The front of a rover's chassis is one upright plate that joins both side frames and carries the robot arm. Datum is the centreline at ground level, seen from the front, with x toward the rover's left.

- Side frames: 20 mm thick, centred on x = ±242, each with M8 threads at heights 554, 596, 638 and 669.
- Arm foot: 120 mm across at (-148, 566), with a 23.8 mm spigot and four M6 threads at 53 mm radius, at -20°, 55°, 125° and 200°. It is screwed on from behind, and its cables pass through the middle.
- A camera post on a 30 mm wide spacer at x = -16, with M6 at heights 560 and 660.
- The floor above starts at 686.

The arm can load its foot with 145 N m when a joint reaches peak torque. Keep everything above 500 mm and within 520 mm width. Save weight where you can. Two a year.

The arm's moment has to reach both side frames, so one solid plate does the work: 6061-T6, 510 × 152 × 15 mm, pocket-milled from the front. At two a year it needs no tooling beyond a fixture.

The arm's upper and lower screws stand 61.5 mm apart in height. At 145 N m each of the two loaded screws takes 145 / 0.0615 / 2 = 1.2 kN, easy for M6. The plate keeps its full 15 mm within 64 mm of the arm's centre, behind the camera post, and at both frames.

Elsewhere pockets go 4 mm deep and leave an 11 mm floor. The two large ones save about 0.4 kg. Beside the arm, 6 mm ribs fan out from its seat toward the frame and the top edge.

The lower edge lies at 534 mm, so the round arm foot overhangs it. All four screws still land in the plate, the lowest 14 mm above the edge.

CAD program (build123d, mm):

```python
"""Nose plate."""

import math
from build123d import *

CUT = Mode.SUBTRACT


def polar(r, degrees):
    return r * math.cos(math.radians(degrees)), r * math.sin(math.radians(degrees))


def grid(xs, ys):
    return [(x, y) for x in xs for y in ys]


CLEAR = {2: 2.4, 3: 3.4, 4: 4.5, 5: 5.5, 6: 6.6, 8: 9}
BODY_X = 255
DECK_Z = 686
FRAME_X = 242
END_T = 15
NOSE_LOW = 534
NOSE_SCREWS = (554, 596, 638, 669)
NOSE_POCKET, NOSE_RIB_W, NOSE_RIBS = 4, 6, (122, 142, 162)  # the ribs fan out from the arm's seat
LOW_POST_X = -16
LOW_POST_SCREWS = (560, 660)
ARM_AT = (-148, 566)
ARM_FOOT_SCREWS = [polar(53, a) for a in (-20, 55, 125, 200)]


def block(x0, x1, y0, y1, z0, z1, radius=0, mode=Mode.ADD):
    with BuildSketch(Plane.XY.offset(z0), mode=Mode.PRIVATE) as plan:
        with Locations(((x0 + x1) / 2, (y0 + y1) / 2)):
            RectangleRounded(x1 - x0, y1 - y0, radius) if radius else Rectangle(x1 - x0, y1 - y0)
    extrude(plan.sketch, z1 - z0, mode=mode)


def pierce(spots, d):
    """Holes along z through everything."""
    with Locations(*spots):
        Cylinder(d / 2, 2000, mode=CUT)


with BuildPart() as p:
    block(-BODY_X, BODY_X, NOSE_LOW, DECK_Z, -END_T, 0)
    for x0, x1, y0 in ((-160, -40, 634), (8, 226, NOSE_LOW + NOSE_RIB_W)):
        block(x0, x1, y0, DECK_Z - NOSE_RIB_W, -NOSE_POCKET, 0, 9, CUT)
    with BuildSketch() as fan:
        Polygon((-230, ARM_AT[1]), (-166, ARM_AT[1]), (-166, DECK_Z - NOSE_RIB_W), (-230, DECK_Z - NOSE_RIB_W), align=None)
        with Locations(ARM_AT):
            Circle(64, mode=CUT)
            for a in NOSE_RIBS:
                Rectangle(2 * BODY_X, NOSE_RIB_W, rotation=a, mode=CUT)
        fillet(fan.vertices(), 4)
    extrude(amount=-NOSE_POCKET, mode=CUT)
    pierce(grid((-FRAME_X, FRAME_X), NOSE_SCREWS), CLEAR[8])
    pierce([(ARM_AT[0] + x, ARM_AT[1] + y) for x, y in ARM_FOOT_SCREWS], CLEAR[6])
    pierce([ARM_AT], 24)
    pierce(grid((LOW_POST_X,), LOW_POST_SCREWS), CLEAR[6])

result = p.part
```
